This cover closes the underside of a small servo and carries its control board. Datum: underside, centre of the 40 × 20 mm case.
- Case seam at z = 6, corners R1.2. Above it is an eight-sided recess, half width 8.75, end centres at x = ±10, 1.2 deep. A 0.5 mm cord gasket lies round its edge, in a 0.4 mm rebate.
- Four M2 pan screws on 35.4 × 15.4, heads 3.5 × 1.3, each with a 2 × 0.5 O-ring. Nothing may stand below z = 0.
- Board underside at z = 4.7, half width 7.6. M1.6 screws at (-12.2, 5.3) and (0, -5.3) reach 3 mm below it. Plugs are pushed in at (-3.1, 4.6) and (-10.2, -5.05).
- A 3.5 mm thermal pad under the board must pass transistor heat to the cover.
- The motor hangs upright at (9.15, 0). Its 17 mm can ends at z = 7.2, and the 15.4 mm brush cap below it at z = 3.
- Rubber grommet in the -x end, centred at z = 3.95, for a 5.8 × 2.7 round-ended hole in a 2.1 mm wall.
- Splashes and dust. 5,000 a year.

Transistor heat has to leave through this piece, so it is aluminium, milled and anodised. The pad sets the tray's floor: 4.7 - 3.5 = 1.2 mm thick. The tray runs on under the motor, whose brush cap clears the side walls by 0.2 mm and the floor by 1.8 mm; the lip ends 0.2 mm below the can.

An unbroken lip, 1 mm high and 0.8 mm thick, enters the case recess with 0.05 mm of clearance a side. The gasket is stretched round it and squeezed from 0.5 to 0.4 mm by the flat seam face. The lead's window stays closed, with 0.7 mm of metal above it, so it does not cut the gasket's path.

Two 4 mm wide posts, joined to the walls, take the board screws. Their threads are 3.55 mm deep and the drill stops 0.6 mm above the underside. Two rests catch the board's edges beside the sockets, where the plugs push down.

Corner steps 1.4 mm deep hide the 1.3 mm screw heads. Under each head is a 2.8 mm seat, 0.6 mm deep, for its O-ring.

The part in CadQuery (millimetres):

```python
"""Bottom cover."""

import math
import cadquery as cq

CASE_L, CASE_W, CASE_R = 40, 20, 1.2
LOWER_SEAM = 6
FOOT_CHAMFER = 0.4
CORNER_X, CORNER_Y = 35.4, 15.4  # pattern of the case screws
RELIEF_R, RELIEF_DEPTH = 1.9, 1.4
BAY_X, BAY_HALF, BAY_R = 10, 8.75, 3.5  # eight-sided bay: end centres, half width, corners
LIP_HALF = 8.7
COVER_LIP_H = 1
LEAD_IN = 0.3
COVER_HALF, COVER_FLOOR = 7.9, 1.2
POST_D, POST_THREAD_DEPTH, POST_DRILL_DEPTH = 4, 3.55, 4.1  # the posts that the board is screwed to
REST_D, REST_Y = 8, 6.9  # the rests under its two sockets
POCKET_R = 1.6
M16 = 1.6
M2_CLEAR = 2.2
SCREW_RING_SEAT = 2.8
SCREW_RING_DEPTH = 0.6
BOARD_Z = 4.7
BOARD_X0 = -16.8
BOARD_SCREWS = [(-12.2, 5.3), (0, -5.3)]
MOTOR_SOCKET_X = -3.1  # JST EH
SENSOR_SOCKET_X = -10.2  # JST SH
WIRE_D = 1.5
LEAD_Z = BOARD_Z - WIRE_D / 2
WINDOW_W, WINDOW_H, WINDOW_LEAD_IN = 5.8, 2.7, 0.1
CORNERS = [(sx * CORNER_X / 2, sy * CORNER_Y / 2) for sx in (-1, 1) for sy in (-1, 1)]


def polar(r, degrees):
    return r * math.cos(math.radians(degrees)), r * math.sin(math.radians(degrees))


def level(z):
    return cq.Workplane("XY", origin=(0, 0, z))


def bay(half, z0, z1):
    """The eight-sided bay that passes inside the case screws, at any half width."""
    return (
        level(z0)
        .rect(2 * (BAY_X + half), 2 * half)
        .extrude(z1 - z0)
        .edges("|Z")
        .chamfer(half * (1 - math.tan(math.radians(22.5))))
        .edges("|Z")
        .fillet(BAY_R + half - BAY_HALF)
    )


def cover_tray():
    """The cover's tray under the board, round two posts and two rests."""
    height = BOARD_Z - COVER_FLOOR
    tray = bay(COVER_HALF, COVER_FLOOR, BOARD_Z)
    for (x, y), walls in zip(BOARD_SCREWS, ((90, 135), (270,))):
        for outward in walls:
            dx, dy = polar(POST_D, outward)
            tray = tray.cut(
                level(COVER_FLOOR)
                .pushPoints([(x + dx, y + dy)])
                .slot2D(3 * POST_D, POST_D, outward)
                .extrude(height)
            )
    rests = [
        (MOTOR_SOCKET_X, REST_Y + REST_D / 2),
        (SENSOR_SOCKET_X + POST_D / 2, -REST_Y - REST_D / 2),
    ]
    tray = tray.cut(level(COVER_FLOOR).pushPoints(rests).circle(REST_D / 2).extrude(height))
    # corners along the two long sides, then the one at the slanting wall
    return (
        tray.edges("|Z")
        .filter(lambda e: abs(e.Center().y) > COVER_HALF - 0.01 and abs(e.Center().x) < BAY_X + 1)
        .fillet(POCKET_R)
        .edges("|Z")
        .edges(cq.selectors.NearestToPointSelector((-15.45, 5.72, (COVER_FLOOR + BOARD_Z) / 2)))
        .fillet(POCKET_R)
    )


lip_top = LOWER_SEAM + COVER_LIP_H
cover = (
    cq.Workplane("XY")
    .rect(CASE_L, CASE_W)
    .extrude(LOWER_SEAM)
    .edges("|Z")
    .fillet(CASE_R)
    .faces("<Z")
    .edges()
    .chamfer(FOOT_CHAMFER)
)

# The four corner steps in which the screw heads lie.
reach = CASE_W / 2
reliefs = (
    cq.Workplane("XY")
    .rarray(CORNER_X + reach - 2 * RELIEF_R, CORNER_Y + reach - 2 * RELIEF_R, 2, 2)
    .rect(reach, reach)
    .extrude(RELIEF_DEPTH)
    .edges("|Z")
    .fillet(RELIEF_R)
)
cover = cover.cut(reliefs)

# unbroken lip, and the tray with the board's posts and rests
lip = bay(LIP_HALF, LOWER_SEAM, lip_top).faces(">Z").edges().chamfer(LEAD_IN)
cover = cover.union(lip).cut(bay(COVER_HALF, BOARD_Z, lip_top)).cut(cover_tray())
for d, depth in ((M16, POST_THREAD_DEPTH), (M16 - 0.35, POST_DRILL_DEPTH)):
    cover = cover.cut(level(BOARD_Z).pushPoints(BOARD_SCREWS).circle(d / 2).extrude(-depth))

# the grommet's window, closed all round under the gasket
window = (
    cq.Workplane("YZ", origin=(-CASE_L / 2, 0, LEAD_Z))
    .slot2D(WINDOW_W, WINDOW_H)
    .extrude(CASE_L / 2 + BOARD_X0)
)
cover = (
    cover.cut(window)
    .faces("<X")
    .edges(
        cq.selectors.BoxSelector(
            (-CASE_L / 2 - 0.1, -WINDOW_W / 2 - 0.1, LEAD_Z - WINDOW_H / 2 - 0.1),
            (-CASE_L / 2 + 0.1, WINDOW_W / 2 + 0.1, LEAD_Z + WINDOW_H / 2 + 0.1),
        )
    )
    .chamfer(WINDOW_LEAD_IN)
)

# screw holes with seats for their O-rings
for d, depth in ((M2_CLEAR, LOWER_SEAM - RELIEF_DEPTH), (SCREW_RING_SEAT, SCREW_RING_DEPTH)):
    cover = cover.cut(level(RELIEF_DEPTH).pushPoints(CORNERS).circle(d / 2).extrude(depth))

result = cover
```
